- The last gear and output shaft of a steering servo: it turns the arm, carries an idling gear and drives the angle sensor.
- Heights from the lower bush's thrust face, along the axis:
  - bush, bore 1.2: -1.8 to 0
  - sensor with a sprung D-hole of 1.2, its leaf at rest 0.33 from the axis, and on the side away from the pinion at mid-travel: -4.8 to -3.3
  - idling gear, bore 1.6: up to 2.3
  - ball bearing 5 x 8 x 2: 4.35 to 6.35
  - arm: 25-tooth, 5 mm servo spline with M2 thread, 6.95 to 9.95
- Driven 3:1 by an 11-tooth pinion, module 0.25, shift +0.4, at 5.5 mm centres; it reaches from 1.95 to 4.0.
- It turns in a room of radius 4.4. A 1.6 wide track at radius 4.1, with round ends centred at ±75° from the side away from the pinion, reaches out beyond the room and must stop it at ±70°.
- 0.147 N m at stall, 14.7 N sideways at the spline's end. The shaft must slide out of its bearings by hand.
- 5,000 a year; no teeth under module 0.3 can be cut in-house.

Wheel, stop lug, spline and spindle are one metal injection moulding, since the teeth are too fine to cut here and a joint would have to carry the full torque. Stainless 420 hardens, and it leaves the exposed spline uncoated.

The wheel has 33 teeth with a shift of -0.4, thinned by 0.025 mm for backlash. At stall they carry 0.147 / 0.004125 = 36 N over a 1.55 mm face.

After hardening, the journal is ground to 4.99, the spindle to 1.59 and the pivot to 1.19, all in one holding so that they run true and slide out. The flat is ground with them, 0.35 ±0.005 from the axis, so the sensor's leaf always bears on it. A Ø5.7 shoulder leaves 0.1 mm of end play under the bearing.

The lug is a short length of the track's own shape, so its flanks bear fully on the track's ends. A groove 0.9 mm deep in the wheel's underside keeps the moulding's walls even.

The part in CadQuery (millimetres):

```python
"""Output gear, from the underside of its wheel, which is 2.45 above the bush's thrust face. CASE_H and the heights named _Z are from the underside of the servo's case. +x points away from the pinion."""

import math
import cadquery as cq

CASE_H = 21.25
CEILING_Z = 18.65
POST_Z = 13.9
LEAD_IN = 0.3
FIT = 0.01
MESHES = [(0.15, 11, 44, 0.4), (0.2, 10, 45, 0.4), (0.2, 13, 42, 0.4), (0.25, 11, 33, 0.4)]
PRESSURE_ANGLE, BACKLASH = 20, (0.03, 0.03, 0.025, 0.025)  # of each mesh, taken off the wheel's teeth
SPINDLE_D, PIVOT_D = 1.6, 1.2  # the output gear's spindle carries the idling gear, and steps down to its lower pivot
OUT_BUSH = (PIVOT_D, 2.5, 1.8, 3, 0.4)
THRUST_Z = POST_Z + OUT_BUSH[4]
OUT_PLAY = 0.1
NEST_DEPTH = 0.2
FACES, WHEEL_GAP, OUT_GAP = {1: 0.6, 2: 0.75, 3: 1}, 0.4, 0.5  # the gaps between the wheels take their end play and tilt
GEAR_2_Z = THRUST_Z - NEST_DEPTH
GEAR_3_Z = GEAR_2_Z + FACES[2] + WHEEL_GAP
OUT_Z = GEAR_3_Z + FACES[3] + OUT_GAP
OUT_FACE, OUT_SHOULDER_D, JOURNAL_TOP = 1.55, 5.7, 4.2  # the journal slides into the bearing, so the cover lifts off
OUT_H = CASE_H + 3 - OUT_Z
SPLINE_D, SPLINE_TEETH, SPLINE_MODULE, SPLINE_ANGLE, SPLINE_CHAMFER = 4.95, 25, 0.19, 30, 0.5
ARM_THREAD = 2
ARM_SINK = 2.5
ARM_DRILL, ARM_TAP_DEPTH, ARM_DRILL_DEPTH = 1.6, 3.8, 4.5
SPINDLE_ROOT, PIVOT_END_Z, PIVOT_CHAMFER = 0.15, 9.8, 0.2
FLAT_L, FLAT_DEPTH = 1.7, 0.25  # the flat on the pivot's end slides into the sensor's rotor and turns it
FLAT_X = PIVOT_D / 2 - FLAT_DEPTH
CORING_D, CORING_HUB_D, CORING_DEPTH = 6.2, 3.2, 0.9
CORING_DRAFT = 10
LUG_ANGLE = 5
LUG_REACH = 4.78
TRACK_R = 4.9
TRACK_END_R = 0.8
BEARING_BORE = 5
JOURNAL_D = BEARING_BORE - FIT
DRILL_POINT = math.tan(math.radians(90 - 118 / 2)) / 2  # height of a drill's point, in diameters


def polar(r, degrees):
    return r * math.cos(math.radians(degrees)), r * math.sin(math.radians(degrees))


def track_outline(half_angle):
    """The curved track of the stop lug. The lug is a short length of it, so its flanks bear fully on the track's ends."""
    inner_r, middle_r = TRACK_R - 2 * TRACK_END_R, TRACK_R - TRACK_END_R
    x, y = polar(middle_r, half_angle)
    dx, dy = polar(TRACK_END_R, half_angle + 90)
    return (
        cq.Workplane("XY")
        .moveTo(*polar(TRACK_R, -half_angle))
        .threePointArc((TRACK_R, 0), polar(TRACK_R, half_angle))
        .threePointArc((x + dx, y + dy), polar(inner_r, half_angle))
        .threePointArc((inner_r, 0), polar(inner_r, -half_angle))
        .threePointArc((x + dx, -y - dy), polar(TRACK_R, -half_angle))
        .close()
    )


def tip_diameter(module, teeth, shift):
    return module * (teeth + 2 + 2 * shift)


def root_diameter(module, teeth, shift):
    return module * (teeth - 2.5 + 2 * shift)


def toothed(module, teeth, shift, thinner=0.0, tip_d=None, angle=PRESSURE_ANGLE):
    """Involute teeth, 2.25 modules deep unless tip_d is given, with round roots and a tooth on +x. Each flank is the arc through three of its points."""
    alpha, pitch_r = math.radians(angle), module * teeth / 2
    base_r, root_r = pitch_r * math.cos(alpha), root_diameter(module, teeth, shift) / 2
    foot_r, tip_r = max(base_r, root_r + module / 4), (tip_d or tip_diameter(module, teeth, shift)) / 2
    thickness = module * (math.pi / 2 + 2 * shift * math.tan(alpha)) - thinner

    def half_tooth(r):
        roll = math.acos(min(base_r / r, 1))
        return math.degrees(thickness / (2 * pitch_r) + math.tan(alpha) - alpha - math.tan(roll) + roll)

    pitch, middle_r = 360 / teeth, (foot_r + tip_r) / 2
    foot, middle, tip = half_tooth(foot_r), half_tooth(middle_r), half_tooth(tip_r)
    outline = cq.Workplane("XY").moveTo(*polar(foot_r, -foot))
    for k in range(teeth):
        a = k * pitch
        outline = (
            outline.threePointArc(polar(middle_r, a - middle), polar(tip_r, a - tip))
            .threePointArc(polar(tip_r, a), polar(tip_r, a + tip))
            .threePointArc(polar(middle_r, a + middle), polar(foot_r, a + foot))
            .threePointArc(polar(root_r, a + pitch / 2), polar(foot_r, a + pitch - foot))
        )
    return outline.close()


def wheel_teeth(mesh):
    module, _, teeth, shift = MESHES[mesh]
    return module, teeth, -shift


def turned(points):
    """A solid of revolution about z, from points of radius and height."""
    return cq.Workplane("XZ").polyline(points).close().revolve(360, (0, 0, 0), (0, 1, 0))


def arm_hole():
    """The blind thread for the arm's screw, with its countersink and the drill's point."""
    thread, drill, sink = ARM_THREAD / 2, ARM_DRILL / 2, ARM_SINK / 2
    return turned([
        (0, OUT_H),
        (sink, OUT_H),
        (thread, OUT_H - (sink - thread)),
        (thread, OUT_H - ARM_TAP_DEPTH),
        (drill, OUT_H - ARM_TAP_DEPTH),
        (drill, OUT_H - ARM_DRILL_DEPTH),
        (0, OUT_H - ARM_DRILL_DEPTH - DRILL_POINT * ARM_DRILL),
    ])


def output_coring():
    """The groove in the wheel's underside, which keeps its walls even."""
    draft = CORING_DEPTH * math.tan(math.radians(CORING_DRAFT))
    return turned([
        (CORING_HUB_D / 2, 0),
        (CORING_D / 2, 0),
        (CORING_D / 2 - draft, CORING_DEPTH),
        (CORING_HUB_D / 2 + draft, CORING_DEPTH),
    ])


def spindle_profile():
    """Radius and height, from the pivot's end up to the wheel."""
    pivot, spindle, end, shoulder = (PIVOT_D - FIT) / 2, (SPINDLE_D - FIT) / 2, PIVOT_END_Z - OUT_Z, THRUST_Z - OUT_Z
    return [(pivot - PIVOT_CHAMFER, end), (pivot, end + LEAD_IN), (pivot, shoulder), (spindle, shoulder), (spindle, -SPINDLE_ROOT), (spindle + SPINDLE_ROOT, 0)]


def output_spindle(profile):
    """The idling gear's journal, the thrust shoulder, and the lower pivot with its flat."""
    (_, end), (_, top) = profile[0], profile[-1]
    flat = (
        cq.Workplane("XY")
        .box(PIVOT_D, SPINDLE_D, FLAT_L, centered=(True, True, False))
        .translate((FLAT_X + PIVOT_D / 2, 0, end))
    )
    return turned([(0, end), *profile, (0, top)]).cut(flat)


def output_body():
    """The output gear from its wheel up: teeth, stop lug, shoulder, journal and spline."""
    spline_top_r = SPLINE_D / 2 - SPLINE_CHAMFER
    spline = (
        toothed(SPLINE_MODULE, SPLINE_TEETH, 0, tip_d=SPLINE_D, angle=SPLINE_ANGLE)
        .extrude(OUT_H - JOURNAL_TOP)
        .translate((0, 0, JOURNAL_TOP))
        .intersect(turned([(0, 0), (spline_top_r + OUT_H, 0), (spline_top_r, OUT_H), (0, OUT_H)]))
    )
    journal = cq.Workplane("XY").circle(JOURNAL_D / 2).extrude(JOURNAL_TOP)
    shoulder = cq.Workplane("XY").circle(OUT_SHOULDER_D / 2).extrude(CEILING_Z - OUT_PLAY - OUT_Z)
    wheel = toothed(*wheel_teeth(3), BACKLASH[3]).extrude(OUT_FACE)
    lug = (
        track_outline(LUG_ANGLE)
        .extrude(OUT_FACE)
        .intersect(cq.Workplane("XY").circle(LUG_REACH).extrude(OUT_FACE))
    )
    return spline.union(journal).union(shoulder).union(wheel).union(lug)


result = (
    output_body()
    .union(output_spindle(spindle_profile()))
    .cut(output_coring())
    .cut(arm_hole())
)
```
